Design the lowest frame plate of a 1.3 m tall, 29 kg hospital robot that must not tip on an 8° slope; 50 are needed a year, and floors are mopped wet. Measured from the column's centre it carries two bearing blocks (117 mm to each side, 70 ahead; M6 on 18 × 44, two 4 mm pins 44 apart), two motor brackets (61 to each side, 70 ahead; M5 32 apart, pins 46 apart), a castor (137 behind; M10 stem reaching 8 mm in, 115 N), an anti-tip blade (111 ahead; 12 × 16 tab, M5 40 apart), four posts (±90, ±107; M5), a circuit board (86 ahead; M3 on 130 × 90) and a battery tray (106 wide, from 18 ahead to 142 behind; M4 at ±70; 20, 42 and 58 behind). Skin panels fasten round its edge (M4 at 2.5°, 45° and 87.5° round each corner), their inner faces 145 out with 85 corners; strips over the middle 90 of each side lie 3 further out (M4 at ±34), and motor leads pass upward at ±122, 10 behind, in 34 mm bushes.

Weight helps down here, so the plate is 8 mm mild steel: about 4.0 kg, where aluminium would give 1.4. Eight millimetres also gives the castor's stem its full thread, and leaves 2 mm of metal on each side of the M4 threads in the rim.

It is laser-cut, drilled in a jig and powder-coated. The pins' holes are reamed and their slots milled, since a laser can't hold 0.04 mm of play through 8 mm of steel. They and the threads are plugged before coating: powder 0.07 mm thick would narrow a 4.04 mm slot to 3.9, and the pin wouldn't enter. The outline is a 290 mm square with 85 mm corners. An 88 mm wide land stands 3 mm proud on each side, so that strips and panels both find metal behind them. Twenty M4 threads go into the edge.

Each block or bracket has one pin in a round hole. The other stands in a slot that points at the hole and lets it float 0.5 mm each way, so scatter in the pins' distance doesn't matter while the piece stays square. The blade's tab gets a 12.8 × 16.4 mm slot. Two 34 mm holes pass the leads, and a 96 × 132 mm window lies under the battery tray.

CAD program (build123d, mm):

```python
"""Base plate."""

from build123d import *

PITCH = {3: 0.5, 4: 0.7, 5: 0.8, 6: 1.0, 8: 1.25, 10: 1.5}
CLEAR = {3: 3.4, 4: 4.5, 5: 5.5, 6: 6.6, 8: 9.0}
LEAD_IN = 0.5
DOWEL_FLOAT, DOWEL_PLAY = 0.5, 0.04  # one dowel of a pair stands in a hole, the other in a slot that points at it: its float each way, and its play across
SIDES = (-1, 1)  # left, right
PLATE, CORE, CORE_R = 8, 290, 85
CORNER = CORE / 2 - CORE_R
LAND_W = 88  # the rim stands out behind each strip
BASE_Z, DECK_Z, FLOOR_Z, TOP_Z = 111, 263, 324, 978
BASE_POST_X, BASE_POST_Y = 90, 107
BUSH_D = 34
MOTOR_WAY_X, MOTOR_WAY_Y = 122, 10  # motor leads pass the base plate
BASE_WINDOWS = [(0, 54, 96, 132)]  # the battery's tray closes it
WINDOW_R = 16
SKIN = 3
FACE = CORE / 2 + SKIN
PANEL_SCREWS = {BASE_Z: (2.5, 45, 87.5), DECK_Z: (8.5, 45, 81.5), FLOOR_Z: (45,), TOP_Z: (2.5, 87.5)}  # degrees round the corner
STRIP_SCREWS = {BASE_Z: (-34, 34), DECK_Z: (-38, 0, 38), FLOOR_Z: (-38, 38), TOP_Z: (-38, 38)}
RIM_THREAD = 9.5
AXLE_Y = -70
COUPLING_X = 70
COUPLING_GRIP = 10
BLOCK_X = 101
BLOCK_L = 32
BLOCK_HOLES = (44, 18)
MOTOR_SHAFT = (10, 24)
MOUNT_X = COUPLING_X + COUPLING_GRIP - MOTOR_SHAFT[1]
MOUNT_T = 10
MOUNT_HOLES = 32
MOUNT_DOWELS = 46
DOWEL = 4
CASTOR_Y = 137
CASTOR_STEM = (10, 15)
SKID_Y = -111
SKID_T = 12
SKID_TAB = (16, 7)
SKID_TAB_PLAY = (0.8, 0.4)
SKID_HOLES = 40
TRAY_Y = 50
STRAP_SCREW_X = 70
STRAP_SCREW_PITCH = 16
TRAY_SCREW_Y = -30
BOARD_HOLES = (130, 90)
WHEEL_BOARD_Y = -86
DOWN = (Align.CENTER, Align.CENTER, Align.MAX)


def grid(width, depth, x=0, y=0):
    return [(x + i * width / 2, y + j * depth / 2) for i in SIDES for j in SIDES]


def on_flat(side, z, across=0, out=0):
    """On one of the column's flats, where the strip lies: y up, z outward."""
    return Rot(0, 0, 90 * side) * Pos(across, -FACE - out, z) * Rot(90, 0, 0)


def corner(quarter, z):
    """The centre of a corner's curve; quarter 0 is the front right one."""
    return Rot(0, 0, 90 * quarter) * Pos(CORNER, -CORNER, z)


def on_curve(angle, radius):
    return Rot(0, 0, angle) * Pos(0, -radius) * Rot(90, 0, 0)


BASE_POSTS = grid(2 * BASE_POST_X, 2 * BASE_POST_Y)
MOTOR_WAYS = [(s * MOTOR_WAY_X, MOTOR_WAY_Y) for s in SIDES]
BLOCK_SCREWS = [p for s in SIDES for p in grid(BLOCK_HOLES[1], BLOCK_HOLES[0], s * (BLOCK_X + BLOCK_L / 2), AXLE_Y)]
BLOCK_DOWELS = [(s * (BLOCK_X + BLOCK_L / 2), AXLE_Y + t * BLOCK_HOLES[0] / 2) for s in SIDES for t in SIDES]
MOUNT_SCREWS = grid(2 * MOUNT_X + MOUNT_T, MOUNT_HOLES, 0, AXLE_Y)
MOUNT_PINS = grid(2 * MOUNT_X + MOUNT_T, MOUNT_DOWELS, 0, AXLE_Y)
DRIVE_PIN_SLOTS, DRIVE_PIN_HOLES = ((BLOCK_DOWELS + MOUNT_PINS)[k::2] for k in (0, 1))  # ahead of the axle, and behind it
SKID_SCREWS = [(0, SKID_Y + t * SKID_HOLES / 2) for t in SIDES]
STRAP_SCREWS = grid(2 * STRAP_SCREW_X, STRAP_SCREW_PITCH)
TRAY_SCREWS = [(s * STRAP_SCREW_X, TRAY_SCREW_Y) for s in SIDES]


def blind(d, depth):
    Cylinder(d / 2, depth, align=DOWN, mode=Mode.SUBTRACT)


def tapped(size, depth):
    """A blind thread, with its tap drill three pitches deeper."""
    blind(size, depth)
    blind(size - PITCH[size], depth + 3 * PITCH[size])


def through(d, spots):
    with Locations(*spots):
        Hole(d / 2)


def windows(rows, radius, mode=Mode.SUBTRACT):
    for x, y, width, depth in rows:
        with Locations((x, y)):
            RectangleRounded(width, depth, radius, mode=mode)


def dowel_slots(d, spots, mode=Mode.SUBTRACT, way=90):
    with Locations(*spots):
        SlotCenterToCenter(2 * DOWEL_FLOAT, d + DOWEL_PLAY, rotation=way, mode=mode)


def rim_places(z, bare=()):
    """The skin's screws in a plate's rim; a bare flat has no land, so its threads start SKIN further in. This plate has no bare flat."""
    return [*[corner(q, PLATE / 2) * on_curve(a, CORE_R) for q in range(4) for a in PANEL_SCREWS[z]],
            *[on_flat(side, PLATE / 2, x, -SKIN * (side in bare)) for side in range(4) for x in STRIP_SCREWS[z]]]


def rim_threads(z, bare=()):
    with Locations(*rim_places(z, bare)):
        tapped(4, RIM_THREAD)


def plate_outline(openings=(), bare=()):
    with BuildSketch() as outline:
        RectangleRounded(CORE, CORE, CORE_R)
        with Locations(*[Rot(0, 0, 90 * side) * Pos(0, -CORE / 2) for side in range(4) if side not in bare]):
            with Locations((0, -SKIN)):
                RectangleRounded(LAND_W, 2 * SKIN, 1, align=(Align.CENTER, Align.MIN))
        windows(openings, WINDOW_R)
    return outline.sketch


with BuildPart() as plate:
    extrude(plate_outline(BASE_WINDOWS), amount=PLATE)
    through(BUSH_D, MOTOR_WAYS)
    through(CLEAR[6], BLOCK_SCREWS)
    through(DOWEL, DRIVE_PIN_HOLES)
    with BuildSketch():
        dowel_slots(DOWEL, DRIVE_PIN_SLOTS, Mode.ADD)
        with Locations((0, SKID_Y)):
            RectangleRounded(SKID_T + SKID_TAB_PLAY[0], SKID_TAB[0] + SKID_TAB_PLAY[1], LEAD_IN)
    extrude(amount=PLATE, mode=Mode.SUBTRACT)
    through(CLEAR[5], BASE_POSTS + MOUNT_SCREWS + SKID_SCREWS)
    through(CASTOR_STEM[0], [(0, CASTOR_Y)])
    through(4, [(x, y + TRAY_Y) for x, y in STRAP_SCREWS + TRAY_SCREWS])
    through(3, grid(*BOARD_HOLES, 0, WHEEL_BOARD_Y))
    rim_threads(BASE_Z)

result = plate.part
```
